The rear wall and roof of a 3D printer's shell span 617 mm between side walls, from 82 to 680 mm above the bench and 402.5 mm forward of the rear face; the side walls have 20.2 mm notches at heights 130, 380 and 590 and, along the roof, 52.5 and 352.5 mm forward. From the middle (machine's left positive) and bench, 200 mm spools pass through at ±128 and 305; their doors have M3 hinge screws at ±12, nuts at ±26 (heights 217, 243, 367, 393) and 10 mm magnets at (±240, 305); vents snap into 34 mm holes at ±230 and 160, and a motor bracket takes four M4 screws, 30×31 mm apart, about (-214.5, 446). A lid 470 mm wide covers the roof from 107 mm forward, on two 0.6 N m hinges with M4 screws 93.5 mm forward at ±137.5 and ±162.5. Nylon cable clips are held by M3 screws in threads in the wall at (-299, 233), (-299, 427) and (-219, 569), and by M3 studs pressed into the roof 72.5, 192.5 and 302.5 mm forward at -227, -243 and -243. Two nylon saddles for the filament's guide tubes, about (33, 626.5) and (48, 647), each take two M3 screws in threads in the wall, 18 mm apart on a line that rises at 55° toward the left; yearly need 400.

Wall and roof are one sheet of 1.5 mm DC01 steel, laser-cut and folded once, so the long upper rear corner needs no weld. Tabs 20 mm wide fit the side walls' notches. The panel is powder-coated with the shell.

- **Spool openings** are 218 mm square, centred at ±135. The spools pass the post between them by 2 mm.
- **Ears** of 21 mm radius reach into the openings from the outer edges. The magnets span 235 to 245 mm and the openings end at 244, so without ears they would meet almost no steel. The spools still clear the ears by 2 mm.
- **Notches** in the post make room for the door nuts at ±26.
- **The roof opening** is 450 mm wide and starts 112.5 mm forward, so the lid laps it by 10 mm at the sides and 5.5 mm behind.
- **Hinge screws** get clinch nuts, because 1.5 mm of steel holds only two or three turns of thread.

The model, in CadQuery:

```python
"""Back panel. The rear wall and the top in one sheet.

The origin lies on the bench under the cabinet's middle, 242.5 mm forward of the rear face;
x runs to the rear, y to the machine's left and z up.
"""

import math
import cadquery as cq

SHEET = 1.5
CLEAR = {2: 2.4, 3: 3.4, 4: 4.5, 5: 5.5}
CLINCH = {3: 4.2, 4: 5.4}  # holes for self-clinching nuts
DEPTH = 485
WIDTH = 620
HEIGHT = 680
OUT_X, OUT_Y = DEPTH / 2, WIDTH / 2
IN_Y = OUT_Y - SHEET
SKIRT_Z = 82
SIDES = (-1, 1)  # right, left
SEAM_TAB = 20
SEAM_TABS_Z, SEAM_TABS_X = (130, 380, 590), (-110, 190)
REAR_CLIP_HOLES = [(-299, 233), (-299, 427), (-219, 569)]
SPARE_HOLES = [(-296, 482), (-266, 482), (281, 672), (298.5, 672)]
SADDLES, SADDLE_HOLES, SADDLE_SLANT = [(33, 626.5), (48, 647)], 18, 55  # on the rear wall, for the guide tubes
BAY_Y = 135
BAY_Z = 305
BAY_OPENING = 218
BAY_EAR_Y = 251
BAY_EAR_R = 21
HINGE_L = 38
HINGE_HOLE_X = 7
HINGE_HOLE_Y = 13
BAY_HINGE_Y, BAY_HINGE_Z = 19, (BAY_Z - 75, BAY_Z + 75)
GRILLE_Y = 230
GRILLE_Z = 160
GRILLE_HOLE = 34
LID_HINGE_X = 136.5
LID_HINGE_Y = 150
LID_OPENING = (-160, 130, 225)  # front, rear, half width
LID_HINGE_HOLES = 25
TOP_CLIPS = [(170, -227), (50, -243), (-60, -243)]
Y_MOTOR_Z = 446
Y_MOTOR_SCREWS = [(-214.5 + i * 15, Y_MOTOR_Z + j * 15.5) for i in SIDES for j in SIDES]


def grid(a, b, middle=(0, 0)):
    """The corners of an a x b hole pattern; two holes if a or b is 0."""
    return sorted({(middle[0] + i * a / 2, middle[1] + j * b / 2) for i in SIDES for j in SIDES})


def circle_of(d, angles, middle=(0, 0)):
    return [(middle[0] + d / 2 * math.cos(math.radians(a)), middle[1] + d / 2 * math.sin(math.radians(a))) for a in angles]


SADDLE_SCREWS = [point for saddle in SADDLES for point in circle_of(SADDLE_HOLES, (SADDLE_SLANT, SADDLE_SLANT + 180), saddle)]

wall = cq.Workplane("YZ", origin=(OUT_X, 0, 0))
top = cq.Workplane("XY", origin=(0, 0, HEIGHT))

# the bent sheet, with an inside radius of SHEET
back = (
    cq.Workplane("XZ")
    .polyline([
        (OUT_X, SKIRT_Z),
        (OUT_X, HEIGHT),
        (LID_OPENING[0], HEIGHT),
        (LID_OPENING[0], HEIGHT - SHEET),
        (OUT_X - SHEET, HEIGHT - SHEET),
        (OUT_X - SHEET, SKIRT_Z),
    ])
    .close()
    .extrude(IN_Y, both=True)
    .edges(cq.selectors.NearestToPointSelector((OUT_X - SHEET, 0, HEIGHT - SHEET)))
    .fillet(SHEET)
    .edges(cq.selectors.NearestToPointSelector((OUT_X, 0, HEIGHT)))
    .fillet(2 * SHEET)
)

# the tabs on the edges of the rear wall and the top
back = back.union(wall.pushPoints([(0, z) for z in SEAM_TABS_Z]).rect(WIDTH, SEAM_TAB).extrude(-SHEET))
back = back.union(top.pushPoints([(x, 0) for x in SEAM_TABS_X]).rect(SEAM_TAB, WIDTH).extrude(-SHEET))

bays = (
    wall.pushPoints(grid(2 * BAY_Y, 0, (0, BAY_Z)))
    .rect(BAY_OPENING, BAY_OPENING)
    .extrude(-SHEET)
    .edges("|X")
    .fillet(12)
)
ears = wall.pushPoints(grid(2 * BAY_EAR_Y, 0, (0, BAY_Z))).circle(BAY_EAR_R).extrude(-SHEET)  # ears for the doors' magnets
hinge_rooms = (
    wall.pushPoints([(s * (BAY_HINGE_Y + HINGE_HOLE_X + 1), z) for s in SIDES for z in BAY_HINGE_Z])
    .rect(11, HINGE_L - 2)
    .extrude(-SHEET)
    .edges("|X")
    .fillet(2)
)  # room for the hinges' nuts
back = back.cut(bays.cut(ears)).cut(hinge_rooms)

hinge_screws = [(s * (BAY_HINGE_Y - HINGE_HOLE_X), z + j * HINGE_HOLE_Y) for s in SIDES for z in BAY_HINGE_Z for j in SIDES]
for points, d in (
    (hinge_screws, CLINCH[3]),
    (grid(2 * GRILLE_Y, 0, (0, GRILLE_Z)), GRILLE_HOLE),
    (Y_MOTOR_SCREWS, CLEAR[4]),
    (REAR_CLIP_HOLES + SADDLE_SCREWS + SPARE_HOLES, 3),
):
    back = back.cut(wall.pushPoints(points).circle(d / 2).extrude(-SHEET))

lid_opening = (
    top.center(LID_OPENING[1] - DEPTH / 2, 0)
    .rect(DEPTH, 2 * LID_OPENING[2])
    .extrude(-SHEET)
    .edges("|Z")
    .fillet(10)
)
back = back.cut(lid_opening)

lid_hinge_screws = [
    (LID_HINGE_X + LID_HINGE_HOLES / 2, s * LID_HINGE_Y + j * LID_HINGE_HOLES / 2) for s in SIDES for j in SIDES
]
for points, d in ((lid_hinge_screws, CLINCH[4]), (TOP_CLIPS, 3)):
    back = back.cut(top.pushPoints(points).circle(d / 2).extrude(-SHEET))

result = back
```
